Forty of these a year join a robot's flipper to the shaft that swings it, outside the flipper's belt, and also let the flipper be pushed outward to tension that belt. The 20 mm shaft ends in two flats, 13.95 mm apart and parallel to the flipper; a 25 mm sleeve and an end washer 16 mm further out clamp the lever's eye between them. From the shaft's axis, the flipper's side plate, 6 mm thick and 68 mm wide, starts at 20 mm, lies flush against the sleeve's end plane, has two M6 threads at 40 mm, 22 mm either side of centre, and carries on its outer face a cross bar, 56 mm long and 15 mm high, whose near face is at 141 mm; it must move 4 mm each way along the flipper. One lever may take the whole 115 N m at which the drive slips, in mud and knocks.

The 115 N m must pass without play, or the flats hammer loose. So the eye, 14 mm wide, is slit, and an M6 screw across the 4 mm slit pinches it on the flats. The slit runs on to 30 mm beyond the axis, so that both jaws give. At 115 N m the flats press with some 220 MPa at their edges, which calls for 7075-T6.

The lever is milled from plate: 16 mm thick, with 3 mm lips along both sides. The lips embrace the flipper's plate with 0.15 mm of play on each side, and take the torque, while the plate can still slide.

Two slots with 8 mm of travel let M6 screws clamp it at any setting. M6 threads in the front edge, 40 mm apart, take jack bolts that push on the cross bar. They tension the belt evenly and hold it while the clamp screws are tightened.

The part in CadQuery (millimetres):

```python
"""Flipper lever. Is pinched on the shaft's flats. Two jack bolts push the blade, the flipper's side plate, along between its lips to tension the belt.

The shaft's axis is z, counted outward from the robot's middle, and x runs along the flipper. The sleeve's end plane lies at z = 238.
"""

import math
import cadquery as cq

BELT_W = 50
FLIPPER_Y = 180
SHAFT_D = 20
BLADE_T, BLADE_GAP = 6, 2
BLADE_OUT = FLIPPER_Y + BELT_W + BLADE_GAP
LEVER_Y, LEVER_T, LEVER_LIP, LEVER_BOSS = BLADE_OUT + BLADE_T, 16, 3, 22
LEVER_EYE = 14
LEVER_CORNER = 3
SLIT_W, SLIT_END, PINCH_X, PINCH_SEAT, PINCH_CBORE = 4, 28, -15.5, 8, 11  # a screw across the slit pinches the flats
JACK_PITCH = 40
JACK_DEPTH = 18
LEVER_OUTLINE = [(-8, 46), (62, 46), (79, 29)]
SLOT_X, SLOT_PITCH, SLOT_TRAVEL = 40, 44, 8
BLADE_ROOT = [(20, 34), (80, 34), (96, 13), (142, 13)]
COARSE = {2: 0.4, 2.5: 0.45, 3: 0.5, 4: 0.7, 5: 0.8, 6: 1, 8: 1.25}
CLEARANCE = {2: 2.4, 2.5: 2.9, 3: 3.4, 4: 4.5, 5: 5.5, 6: 6.6, 8: 9}


def mirrored(points):
    return [*points, *[(x, -y) for x, y in points[::-1]]]


def about(size, at=0):
    return at - size / 2, at + size / 2


def tapped_hole(d, depth):
    """A blind tapped hole with its drill point, running down -x from the origin."""
    r = (d - COARSE[d]) / 2
    drill_depth = depth + 1.6 * COARSE[d]
    point = r / math.tan(math.radians(59))
    return (
        cq.Workplane("XY")
        .polyline([(0, 0), (0, d / 2), (-depth, d / 2), (-depth, r), (-drill_depth, r), (-drill_depth - point, 0)])
        .close()
        .revolve(360, (0, 0, 0), (1, 0, 0))
    )


def lever_eye():
    return (
        cq.Workplane("XY", origin=(0, 0, LEVER_Y))
        .rect(SHAFT_D + 0.05, LEVER_EYE)
        .extrude(LEVER_T)
        .edges("|Z")
        .fillet(LEVER_CORNER)
    )


def lever_plate():
    base = (0, 0, LEVER_Y - LEVER_LIP)
    boss = cq.Workplane("XY", origin=base).circle(LEVER_BOSS).extrude(LEVER_T + LEVER_LIP)
    return (
        cq.Workplane("XY", origin=base)
        .polyline(mirrored(LEVER_OUTLINE))
        .close()
        .extrude(LEVER_T + LEVER_LIP)
        .union(boss)
        .edges("|Z")
        .fillet(6)
    )


LEVER_MIDDLE = LEVER_Y + LEVER_T / 2
PINCH = cq.Workplane("ZX", origin=(PINCH_X, PINCH_SEAT, LEVER_MIDDLE))

slit = cq.Workplane("XY", origin=(0, 0, LEVER_Y)).slot2D(2 * SLIT_END + SLIT_W, SLIT_W).extrude(LEVER_T)
slots = (
    cq.Workplane("XY", origin=(0, 0, LEVER_Y))
    .pushPoints([(SLOT_X, y) for y in about(SLOT_PITCH)])
    .slot2D(SLOT_TRAVEL + CLEARANCE[6], CLEARANCE[6])
    .extrude(LEVER_T)
)
blade_seat = cq.Workplane("XY", origin=(0, 0, LEVER_Y - LEVER_LIP)).box(
    4 * LEVER_OUTLINE[-1][0], 2 * BLADE_ROOT[0][1] + 0.3, LEVER_LIP, centered=(True, True, False)
)

part = lever_plate().cut(lever_eye()).cut(slit).cut(slots).cut(blade_seat)

# pinch screw: head seat, clearance down to the slit, thread beyond it
part = (
    part.cut(PINCH.circle(PINCH_CBORE / 2).extrude(LEVER_BOSS))
    .cut(PINCH.circle(CLEARANCE[6] / 2).extrude(-PINCH_SEAT))
    .cut(PINCH.circle(6 / 2).extrude(-PINCH_SEAT - LEVER_BOSS))
)

for y in about(JACK_PITCH):
    part = part.cut(tapped_hole(6, JACK_DEPTH).translate((LEVER_OUTLINE[-1][0], y, LEVER_MIDDLE)))

result = part
```
